Exhaust gas from a dry vacuum pump comes down into a horizontal silencer under the pump. This part is the silencer's first chamber: it takes the gas in from above and passes it on along the axis.

- Inlet: a neck with a 24 mm passage sits on top. Its underside is hollowed to 54 mm diameter, and it is 33.5 mm long along the axis.
- Outlet: a thin-walled bellows, 54 mm outside and 42 mm inside, begins 23 mm from the neck's centre line.
- The other end is closed by a flat disc, 53 mm across and 3 mm thick.
- All three joints are permanent and gas-tight.
- The pump's underside is 37 mm above the axis, and the floor 45 mm below it.
- Gas: hot air, nitrogen or argon, up to 0.2 bar above atmosphere.
- Quantity: 1,000 a year.

The neck's hollow and the bellows both ask for a 54 mm cylinder, so I saw it from 54 x 2 mm tube, 51 mm long. Stainless steel 304 stands the hot gas and welds well.

Pressure hardly loads it. The hoop stress is 0.02 MPa x 25 / 2 = 0.25 MPa. The 2 mm wall is there to give the welds metal.

A 24 mm hole, drilled in a jig, continues the neck's passage. Its centre is 23 mm from the bellows end, so the neck's foot stops 6 mm short of that joint. At the closed end 11 mm stays free. The disc is 1 mm smaller than the tube, which leaves a ledge for its weld.

The gas comes out of 452 mm² into a bore of 1,963 mm². This sudden widening, 4.3 times in area, slows it and takes some of the noise out of its pulses.

The part in OpenSCAD (millimetres):

```openscad
// Silencer header. Z runs along its axis from the bellows end; +Y is up in the pump, toward the neck.

$fn = 96;

HEAD_X = 300;
HEAD_T = 34;
DISCHARGE_D = 24;
SHELL_D = 54;
SHELL_WALL = 2;
SHELL_END_X = 345;
SHELL_BORE = SHELL_D - 2 * SHELL_WALL;
BELLOWS_X = 264;
BELLOWS_L = 30;
NECK_X = HEAD_X + HEAD_T / 2;
eps = 0.1;

HEADER_X = BELLOWS_X + BELLOWS_L;
HEADER_L = SHELL_END_X - HEADER_X;
HEADER_PORT = [0, SHELL_D / 2, NECK_X - HEADER_X];

module ring(bore, outside, z0, z1) {
    translate([0, 0, z0])
        difference() {
            cylinder(d = outside, h = z1 - z0);
            translate([0, 0, -eps])
                cylinder(d = bore, h = z1 - z0 + 2 * eps);
        }
}

module ported_tube(length, port) {
    difference() {
        ring(SHELL_BORE, SHELL_D, 0, length);
        translate(port)
            rotate([90, 0, 0])
                translate([0, 0, -eps])
                    cylinder(d = DISCHARGE_D, h = 12 + eps);
    }
}

ported_tube(HEADER_L, HEADER_PORT);
```
